- Sets the height of a sheet-steel shell half on a robot's base. Two tabs carry each half, which weighs about 4 kg.
- Shell: 1.5 mm steel, its inside curved to a radius of 378 mm at one tab and 578 mm at the other. The tab is fixed to this inside face.
- Base plate: 7.9 mm steel. Its top lies 12 mm above the shell's lower edge, and its rim 3.5 mm inside the shell's inner face.
- Motion: the shell is pushed on level from the side, by hand, and may arrive up to 4 mm too low. The tab must find its own way onto the plate.
- Knocks from feet and trolleys; indoor use.
- 800 a year, four to a robot.

The tab needs a wall to fix to the shell, a foot to stand on the plate, and a lead-in. A 24 mm wide strip of 2.28 mm DC01 gives all three with two bends, and is welded inside the shell.

The wall is 16 mm high. It is left flat: across 24 mm the shell curves away by only 0.1 to 0.2 mm, which the weld bridges. The foot is 18 mm long. Between its bends about 12 mm lies flat on the plate, starting just inside the plate's rim.

The last 9 mm turns up by 30 degrees, which raises the tip's underside by 4.5 mm. A shell that comes in 4 mm low therefore rides up onto the plate instead of butting against its edge. The free corners are rounded by 2.5 mm for the hands that fit it.

The model, in CadQuery:

```python
"""Shell tab. Rests on the bottom plate and sets the shell's height; its turned-up toe rides onto the plate's edge."""

import math

import cadquery as cq

BRACKET_T = 2.28
TAB_W = 24
TAB_FOOT = 18
TAB_H = 16
TAB_TOE = 9
TAB_TOE_ANGLE = 30

angle = math.radians(TAB_TOE_ANGLE)
toe = (-TAB_FOOT - TAB_TOE * math.cos(angle), TAB_TOE * math.sin(angle))

# Corners of the bent sheet's section in x and z, at the outside and the inside of each bend
outside = [(-TAB_FOOT, 0), (0, 0)]
inside = [(-TAB_FOOT + BRACKET_T * math.tan(angle / 2), BRACKET_T), (-BRACKET_T, BRACKET_T)]


def bend_edges(points):
    """Selects the edges across the strip at two bends."""
    a, b = [cq.selectors.NearestToPointSelector((x, 0, z)) for x, z in points]
    return a + b


result = (
    cq.Workplane("XZ")
    .polyline([
        toe,
        *outside,
        (0, TAB_H),
        (-BRACKET_T, TAB_H),
        *reversed(inside),
        (toe[0] + BRACKET_T * math.sin(angle), toe[1] + BRACKET_T * math.cos(angle)),
    ])
    .close()
    .extrude(TAB_W / 2, both=True)
    # inside radius of one thickness
    .edges(bend_edges(inside)).fillet(BRACKET_T)
    .edges(bend_edges(outside)).fillet(2 * BRACKET_T)
    # round corners at both ends of the strip
    .faces("<X or >Z").edges("not |Y").fillet(2.5)
)
```
